- Connects vacuum hose of 10 mm bore to a diaphragm pump's inlet and outlet: two per pump, 4,000 a year.
- Datum: the port's plain sealing face, 15.1 mm across.
- Port: G1/8 female thread, 10.5 mm deep, in glass-filled plastic.
- Seal: O-ring 12 × 1.5 mm on the plain face, to be squeezed by a fifth.
- The port lies in a recess 20 mm high, whose rim stands up to 8 mm beyond the sealing face. A spanner must reach the fitting.
- It may project at most 58 mm from the face.
- Flow about 20 L/min at atmospheric pressure, falling to a few millibar absolute.
- Pushing a hose on or pulling it off takes up to 50 N. The hose must not slip off by itself.
- Carries water and ethanol vapour; no metal may touch the gas.

PVDF resists water and ethanol and keeps metal out of the gas. At 4,000 a year I turn the barb from bar, which also gives clean crests and a true sealing face.

A 12.2 mm collar, 1.2 mm high, lands on the port. It centres the O-ring and squeezes its 1.5 mm cord by a fifth, however hard the fitting is tightened. The 17 mm flange covers the ring. The 14 mm hexagon starts 9 mm out, just past the recess rim.

The tip is 9.6 mm across, so a 10 mm hose starts easily. The crests are 11.5 mm and stretch it by 15%. Their slopes face the tip and their steep sides face the pump, so the hose goes on more easily than it comes off.

Through the 5.5 mm bore, 20 L/min flows at about 14 m/s. A 50 N pull on the hose loads the 31.7 mm² at the thread relief to 1.6 MPa.

The part in build123d (millimetres):

```python
"""Hose barb."""

from build123d import *

gland = 1.2
g18_d = 9.73
g18_l = 9


def turned(profile):
    """Revolves points (radius, height); a third number rounds that corner."""
    with BuildPart() as part:
        with BuildSketch(Plane.XZ) as sketch:
            Polygon(*[point[:2] for point in profile], align=None)
            for r, z, rounding in [point for point in profile if len(point) > 2]:
                fillet(sketch.vertices().sort_by_distance((r, z))[0], rounding)
        revolve(axis=Axis.Z)
    return part.part


g18_stub = [(g18_d / 2 - 0.7, -g18_l), (g18_d / 2, -g18_l + 0.7), (g18_d / 2, -2), (4.2, -2), (4.2, 0)]
g18_collar = [(6.1, 0), (6.1, gland)]  # carries the O-ring, and sets its squeeze on the port's plain face
barb_bore, barb_d, barb_hex, barb_hex_z, barb_root, barb_crest, barb_l = 5.5, 17, 14, (9, 14), 10.2, 11.5, 38  # for hose of 10 mm bore
crest_zs = (20, 26, 32)
crest_land = 1
root_land = 1.5
barb_crests = [point for z in crest_zs for point in ((barb_root / 2, z - root_land), (barb_root / 2, z), (barb_crest / 2, z), (barb_crest / 2, z + crest_land))]
barb_profile = [*g18_stub, *g18_collar, (barb_d / 2, gland), (barb_d / 2, barb_hex_z[1]), (barb_crest / 2, barb_hex_z[1]), (barb_crest / 2, barb_hex_z[1] + crest_land), *barb_crests, (4.8, barb_l)]

with BuildPart() as barb:
    add(turned([(barb_bore / 2, -g18_l), *barb_profile, (barb_bore / 2, barb_l)]))
    with BuildSketch(Plane.XY.offset(barb_hex_z[0])):
        Circle(barb_d)
        RegularPolygon(barb_hex / 2, 6, major_radius=False, mode=Mode.SUBTRACT)
    extrude(amount=barb_hex_z[1] - barb_hex_z[0], mode=Mode.SUBTRACT)

result = barb.part
```
